The forearm of a surgical robot spans from its elbow to its wrist and carries the wires inside. Distances run from the elbow's face.

- **Elbow:** a socket with an 84 mm bore, 9.5 mm deep, in a rim 92 mm across. Eight countersunk M3x10 screws enter radially, 4.5 mm inside the face, through a 4 mm wall. A slot 3.1 mm wide and 6.5 mm deep, midway between two screws, takes a 3 mm clocking pin.
- **Wrist:** an adapter with a plug 70.88 mm in diameter and 24 mm long, to be bonded in. Its 75 mm shoulder stands at 270.8 mm.
- Bending reaches 150 Nm at the elbow end. The wrist twists its end with up to 28 Nm.
- Stiffness matters more than strength, and weight counts against the payload.
- The surface is wiped with disinfectant.
- Sixty are made a year.

Everything here is round, so it is turned in one piece from thick-walled 6061-T6 tube and anodised. That avoids a welded collar, which would soften the alloy and pull the ends out of line.

The main length is 75 mm outside and 70 mm inside. At 150 Nm it sees 150,000 / 9,990 = 15 MPa, so the diameter serves stiffness. Toward the elbow it flares over 14 mm to a 92 mm collar that matches the rim.

The spigot is 83.94 mm in diameter and 9 mm long, so it stops short of the socket's floor. Its 6 mm wall gives the M3x10 screws their full thread. A blind hole 3.5 mm deep holds the clocking pin.

At the wrist the bore opens to 71 mm for 25 mm. That leaves 0.06 mm all round for epoxy, and 1 mm beyond the plug. A twist of 28 Nm loads the bond with only 0.15 MPa.

CAD program (build123d, mm):

```python
"""Forearm tube."""

from dataclasses import dataclass
from build123d import *

POINT = 0.3  # a 118 degree drill's point, in diameters
SLIP = 0.06
LOCATE = 0.01
PRESS = 0.03
LEAD_IN = 0.5


@dataclass(frozen=True)
class Module:
    """One size of joint. z runs from the rim of the link that it drives (0) to the cap; the branch points along x."""

    name: str
    barrel: float  # housing, outside
    wall: float
    branch: float  # branch, outside
    socket: float  # bore that takes the next spigot
    rise: float  # height of the branch's axis
    reach: float  # axis to the branch's rim
    rim: float  # middle of the slanted rim under the cap
    slant: float
    top: float  # crown of the cap
    crown: float
    ring_screws: int
    posts: tuple  # angles of the cap screws
    post_r: float
    gear: float  # strain-wave unit: outer ring
    spline: float  # its output ring
    gear_bore: float
    gear_at: float
    gear_ring: float  # thickness of the outer ring
    bulkhead: float
    gear_circle: float
    spline_circle: float
    gear_thread: float
    gear_screws: int
    spline_screws: int
    bearing: tuple  # name, bore, outside, width
    seal: tuple  # outside, width
    stator: float
    rotor: float
    stack: float  # length of the motor
    shaft_bore: float
    tube: tuple  # cable tube: outside, bore
    circlip: tuple  # DIN 471: groove, thickness
    spoke: float  # brake star's spoke at its root
    pin_r: float  # brake pin from the axis
    pin_angle: float
    disc: float  # code disc
    plugs: tuple  # x, y and angle of J1 to J6 on the drive board

    bulkhead_top = property(lambda s: s.bulkhead + 2 * s.gear_thread)
    stator_at = property(lambda s: s.bulkhead_top + 2)
    shield_at = property(lambda s: s.stator_at + s.stack + 3)
    deck = property(lambda s: s.shield_at + SHIELD)
    front_bearing = property(lambda s: s.gear_at + GEAR_PILOT - s.bearing[3])
    rear_bearing = property(lambda s: s.shield_at - SHIELD_PILOT)
    bearing_seat = property(lambda s: s.bearing[2] + LOCATE)  # H6: the outer rings slide in
    journal = property(lambda s: s.bearing[1] + 0.01)  # k5
    tail = property(lambda s: s.bearing[1] - 0.04)  # the rear bearing passes over it to its journal
    abutment = property(lambda s: s.bearing[1] + 2.5)
    cam_seat = property(lambda s: s.abutment + PRESS)
    clutch = property(lambda s: s.bearing[1] + 8)
    bearing_lip = property(lambda s: s.bearing[2] - 3)
    sleeve = property(lambda s: s.stator + 2 * s.wall)
    rotor_seat = property(lambda s: s.bearing[1] + 5)
    groove = property(lambda s: (s.deck + CIRCLIP_AT - 0.1, s.deck + CIRCLIP_AT + s.circlip[1]))
    tube_seat = property(lambda s: s.tube[0] - 0.5)
    bush = property(lambda s: (s.tube[0] + 1.5, s.tube[1] - 1))  # tube bush: outside, bore
    scallop = property(lambda s: 0.78 * s.post_r)  # the board's edge at the wires' way
    grip_at = property(lambda s: s.scallop - 3)
    board_at = property(lambda s: s.deck + LOW_POST)
    board_r = property(lambda s: s.post_r + 4)
    cap_seat = property(lambda s: s.board_at + BOARD + HIGH_POST)


SMALL = Module("Small", barrel=75, wall=3.5, branch=72, socket=66, rise=47.2, reach=47.5, rim=81, slant=8, top=104.5, crown=3, ring_screws=6,
               posts=(60, 180, 300), post_r=28.5, gear=70, spline=50, gear_bore=36, gear_at=4, gear_ring=14, bulkhead=27.5, gear_circle=64,
               spline_circle=44, gear_thread=3, gear_screws=8, spline_screws=8, bearing=("6802", 15, 24, 5), seal=(26, 4), stator=50, rotor=30, stack=15,
               shaft_bore=12, tube=(11, 9), circlip=(14.3, 1), spoke=6, pin_r=22, pin_angle=120, disc=29,
               plugs=((-15, 1, 90), (12, 10, 90), (-11, -7.5, 0), (13.5, -3, 90), (0.5, -12.5, 0), (-23, 9, 90)))
FOREARM = 392.3
SPIGOT = 9
RING_SCREW_AT = 4.5
RING_WALL = 6
RING_PIN = 3
RING_PIN_SUNK = 3.5
GEAR_PILOT = 4
SHIELD = 4.5
SHIELD_PILOT = 1.5
LOW_POST = 20
HIGH_POST = 15
BOARD = 1.6
STAR_AT = 5
STAR = 2
WAVE = 2
THRUST_WASHER = 1
CIRCLIP_AT = STAR_AT + STAR + WAVE + THRUST_WASHER
FORE_TUBE = 75
FORE_BORE = 70
COLLAR = 7
FLARE = 14
ELBOW_REACH = 72
ELBOW_NECK = 92
ELBOW_SOCKET = 84
ELBOW_SCREWS = 8
ADAPTER_LIP = 2
ADAPTER_SEAT = 24


def outline(points, plane=Plane.XY):
    """A sketch through corners (u, v). A third figure breaks that corner: a chamfer, or a radius if negative."""
    with BuildSketch(plane) as sketch:
        Polygon(*[p[:2] for p in points], align=None)
        for u, v, size in (p for p in points if len(p) == 3):
            corner = sketch.vertices().sort_by_distance((u, v, 0))[0]
            chamfer(corner, size) if size > 0 else fillet(corner, -size)
    return sketch.sketch


def turned(points, mode=Mode.ADD):
    """Revolves a half section of corners (diameter, z) about z."""
    revolve(outline([(p[0] / 2, *p[1:]) for p in points], Plane.XZ), Axis.Z, mode=mode)


def barrel(d, start, end, plane=Plane.XY, mode=Mode.ADD):
    """A cylinder from start to end along the plane's normal, at each current location."""
    add(Solid.make_cylinder(d / 2, end - start, plane.offset(start)), mode=mode)


def bore(d, start, end, plane=Plane.XY):
    barrel(d, start, end, plane, Mode.SUBTRACT)


def sink(points):
    with BuildPart() as tool:
        turned(points)
    add(tool.part, mode=Mode.SUBTRACT)


def drilled(d, depth):
    """A blind hole with the drill's point, down from each current location."""
    sink([(0, 0), (d, 0), (d, -depth), (0, -depth - POINT * d)])


def tight(d):
    """The reamed P7 hole that grips an m6 dowel."""
    return round(d - 0.02, 2)


def radial(d, z, angle):
    """A place on a cylinder, with z pointing outward."""
    return Rot(0, 0, angle) * Pos(d / 2, 0, z) * Rot(0, 90, 0)


def ring(d, z, count, first=0.5):
    return [radial(d, z, (k + first) * 360 / count) for k in range(count)]


def spigot_holes(rim, d, count):
    """The radial M3 threads of a spigot that stands in the socket at rim, and the blind hole on whose floor its pin stops."""
    with Locations(*[rim * p for p in ring(d, -RING_SCREW_AT, count)]):
        bore(3, -RING_WALL - 0.5, 0)
    with Locations(rim * radial(d, -RING_SCREW_AT, 0)):
        drilled(tight(RING_PIN), RING_PIN_SUNK)


def flared_end(collar, spigot, d, inside):
    """Half section of a tube's end, from the bore round the spigot to the plain tube; the collar's face is at z = 0."""
    hollow = spigot - 2 * RING_WALL
    return [(inside, COLLAR + (hollow - inside) / 2), (hollow, COLLAR), (hollow, -SPIGOT), (spigot - SLIP, -SPIGOT, LEAD_IN), (spigot - SLIP, 0), (collar, 0),
            (collar, COLLAR, -3), (d, COLLAR + FLARE, -12)]


FORE_TUBE_LONG = FOREARM - ELBOW_REACH - SMALL.reach - ADAPTER_LIP

seat = FORE_TUBE_LONG - ADAPTER_SEAT - 1
with BuildPart() as piece:
    turned(flared_end(ELBOW_NECK, ELBOW_SOCKET, FORE_TUBE, FORE_BORE) + [(FORE_TUBE, FORE_TUBE_LONG), (FORE_BORE + 1, FORE_TUBE_LONG, LEAD_IN), (FORE_BORE + 1, seat), (FORE_BORE, seat)])
    spigot_holes(Pos(), ELBOW_SOCKET, ELBOW_SCREWS)

result = piece.part
```
